A water-cooled two-stroke with a finished bore of 46.95 mm and 35 mm stroke needs 200 pistons a year, for 8,100 rpm and about 50 bar. Heights count from the pin's axis: the pin is 11.99 mm thick and 38 long, held by 12 mm bore circlips, the conrod's eye is 21 mm across with a 13 mm wide needle cage, and the crown must stand at +24. One ring, sold as 1.5 mm and in fact 1.46 mm high, is notched for a 2.5 x 6 mm peg, which must stay on the side opposite the exhaust, where the wall has no port. At the bottom of the stroke the crank's axis is 44.5 mm below the pin, and a 63 mm disc on it passes 6.5 to 18.5 mm to one side of the cylinder's axis. On the other side, 14 to 26 mm from that axis, passes the big end of the other cylinder's conrod, which then reaches 31.5 mm from the crank's axis toward this piston.

Heat and clearance rule this part. A356 has 7 % silicon, so it expands less than plain wrought alloys and wears better. The outside is turned, the inside milled.

The crown runs hottest, so the piston tapers: 46.86 mm at the skirt, 46.73 below the ring and 46.60 at the top land, or 0.09, 0.22 and 0.35 mm of play when cold.

Gas pushes with 5 MPa x 1,735 mm² = 8.7 kN. The crown is 6 mm thick, and two bosses, 14 mm apart to clear the needle cage, carry the pin over about 12 mm each: 8,700 / 288 = 30 MPa. Their bore is 11.97 mm, so the pin is pressed in, with circlip grooves as a second hold.

The skirt ends at -12.5, only 0.5 mm above the top of the crank's disc. Its foot is bored to 40 mm up to -9, so the metal over the disc's highest line stands 4 mm clear, and the skirt's nearest edge clears the disc by some 1.4 mm. The other conrod's big end comes closer: it passes right under the skirt's foot, 44.5 - 31.5 = 13 mm below the pin, and so clears it by only 0.5 mm. The skirt must not be made any longer. The peg is pressed into the ring's groove, opposite the exhaust.

The model, in FreeCAD:

```python
"""Piston."""

import math

import FreeCAD as App
import Part
from FreeCAD import Vector

X = Vector(1, 0, 0)
Z = Vector(0, 0, 1)
SIDES = (1, -1)
LEAD_IN = 0.5
GUDGEON_PRESS = 0.03
PEG_PRESS = 0.02
BORE = 47
SMALL_END = (12, 16, 13, 14)
CROWN, SKIRT, RING_Z, RING_H, PISTON_FORK, PISTON_BOSS_W = 24, 12.5, 19.5, 1.5, 14, 19
SKIRT_PLAY, BELT_PLAY, LAND_PLAY = 0.14, 0.27, 0.4  # cold, before the bore's plating takes 0.05: the piston tapers, as it runs hotter toward the crown
RING_PEG, PEG_END, PIN_CLIP = (2.5, 6), 22.6, (12.5, 1.1, 1)  # clip: groove, its width, ring


def outline(points):
    """A closed face in the XZ plane."""
    return Part.Face(Part.makePolygon([Vector(x, 0, z) for x, z in [*points, points[0]]]))


def room_outline(boss_r, wall_r):
    """The room between the gudgeon pin bosses, with rounded bosses and rounded corners at the wall."""
    x, y, r = PISTON_FORK / 2, PISTON_BOSS_W / 2, SKIRT_BORE / 2
    cy = y + wall_r
    cx = math.sqrt((r - wall_r) ** 2 - cy ** 2)
    end_x, end_y = cx * r / (r - wall_r), cy * r / (r - wall_r)
    middle = (math.atan2(cy, cx) - math.pi / 2) / 2
    mid_x, mid_y = cx + wall_r * math.cos(middle), cy + wall_r * math.sin(middle)
    bend = boss_r * (1 - math.sqrt(0.5))
    edges = []
    for s in SIDES:
        # round one boss, then along the wall to the other
        for points in (
            [(end_x, -end_y), (mid_x, -mid_y), (cx, -y)],
            [(cx, -y), (x + boss_r, -y)],
            [(x + boss_r, -y), (x + bend, bend - y), (x, boss_r - y)],
            [(x, boss_r - y), (x, y - boss_r)],
            [(x, y - boss_r), (x + bend, y - bend), (x + boss_r, y)],
            [(x + boss_r, y), (cx, y)],
            [(cx, y), (mid_x, mid_y), (end_x, end_y)],
            [(end_x, end_y), (0, r), (-end_x, end_y)],
        ):
            ends = [Vector(s * px, s * py, SKIRT_FLOOR) for px, py in points]
            curve = Part.Arc(*ends) if len(ends) > 2 else Part.LineSegment(*ends)
            edges.append(curve.toShape())
    return Part.Face(Part.Wire(edges))


def drill(shape, at, way, d, depth):
    return shape.cut(Part.makeCylinder(d / 2, depth, Vector(*at), way))


GUDGEON_PIN = (SMALL_END[0] - 0.01, 7, 38)
PIN_CLIP_X = GUDGEON_PIN[2] / 2 + 0.1
PISTON_R, BELT_R, LAND_R = ((BORE - play) / 2 for play in (SKIRT_PLAY, BELT_PLAY, LAND_PLAY))
RING_GROOVE_D, SKIRT_BORE, SKIRT_FLOOR, FORK_TOP = 43, 40, -9, CROWN - 6
PISTON = [(SKIRT_BORE / 2, -SKIRT), (PISTON_R - LEAD_IN, -SKIRT), (PISTON_R, LEAD_IN - SKIRT), (PISTON_R, 0), (BELT_R, RING_Z), (RING_GROOVE_D / 2, RING_Z), (RING_GROOVE_D / 2, RING_Z + RING_H),
          (LAND_R, RING_Z + RING_H), (LAND_R, CROWN - LEAD_IN), (LAND_R - LEAD_IN, CROWN), (0, CROWN), (0, SKIRT_FLOOR), (SKIRT_BORE / 2, SKIRT_FLOOR)]

piston = outline(PISTON).revolve(Vector(0, 0, 0), Z, 360)
room = room_outline(1, 4.1).extrude(Z * (FORK_TOP - SKIRT_FLOOR))
piston = piston.cut(room).removeSplitter()
piston = drill(piston, (-BORE, 0, 0), X, SMALL_END[0] - GUDGEON_PRESS, 2 * BORE)
for s in SIDES:
    piston = drill(piston, (s * PIN_CLIP_X, 0, 0), X * s, *PIN_CLIP[:2])  # DIN 472 groove
piston = drill(piston, (RING_PEG[1] - PEG_END, 0, RING_Z + RING_H / 2), X * -1, RING_PEG[0] - PEG_PRESS, BORE)  # the peg keeps the ring's ends out of the ports

result = piston.removeSplitter()
Part.show(result)
```
